A sprayer's pump clutch has a 20 mm rocking shaft that lies 32 mm above a 3 mm steel deck and needs a support near each end, 216 mm apart. Each support holds a flanged sintered bush, 26 mm outside and 15 mm long, including a flange 3 mm thick and 32 mm across; a lever turns 3.5 mm beyond the support's outer face. The shaft swings by up to 16 degrees when the spray is switched. If the actuator stalls, its 500 N acts 29.5 mm outside one support and loads that one with about 570 N across the shaft. Dust and spray reach it, and 800 are needed a year.

Two bushes on one shaft must line up, and that decides how this support is made. It is a plain S235 plate, laser cut and welded upright on the deck. The bush's hole is cut at 24.5 mm and line-bored to 26 mm through both lugs after welding, so weld distortion is cut away.

The plate is 10 mm thick and carries most of the bush's 12 mm body. The flange fills 3 of the 3.5 mm to the lever and leaves 0.5 mm free. The top is a 22 mm radius about the shaft, which leaves 9 mm of steel round the seat. The sides run straight down, so the foot is 44 mm long.

At 570 N and 32 mm height the foot sees 18 N m. On 10 × 44²/6 = 3,230 mm³ that is 6 MPa, so the bush's seat sets the size, not strength.

The model, in FreeCAD:

```python
"""Clutch lug, about the shaft's axis: the deck's top lies at z = -32.

The hole is drawn as line-bored after welding; the laser cuts it at 24.5.
"""

import FreeCAD as App
import Part
from FreeCAD import Vector

DECK_T = 3
CHASSIS_TOP = 300
DECK_Z = CHASSIS_TOP + DECK_T
CLUTCH = (-4, 335)
LEVER_T = 10
BUSH_D = 26

bottom = DECK_Z - CLUTCH[1]
sides = Part.makePolygon([
    Vector(0, -22, 0),
    Vector(0, -22, bottom),
    Vector(0, 22, bottom),
    Vector(0, 22, 0),
])
top = Part.Arc(Vector(0, 22, 0), Vector(0, 0, 22), Vector(0, -22, 0)).toShape()
lug = Part.Face(Part.Wire(sides.Edges + [top])).extrude(Vector(LEVER_T, 0, 0))

# for a 20 x 26 sintered bush
hole = Part.makeCylinder(BUSH_D / 2, LEVER_T + 2, Vector(-1, 0, 0), Vector(1, 0, 0))
lug = lug.cut(hole)

result = lug
Part.show(result)
```
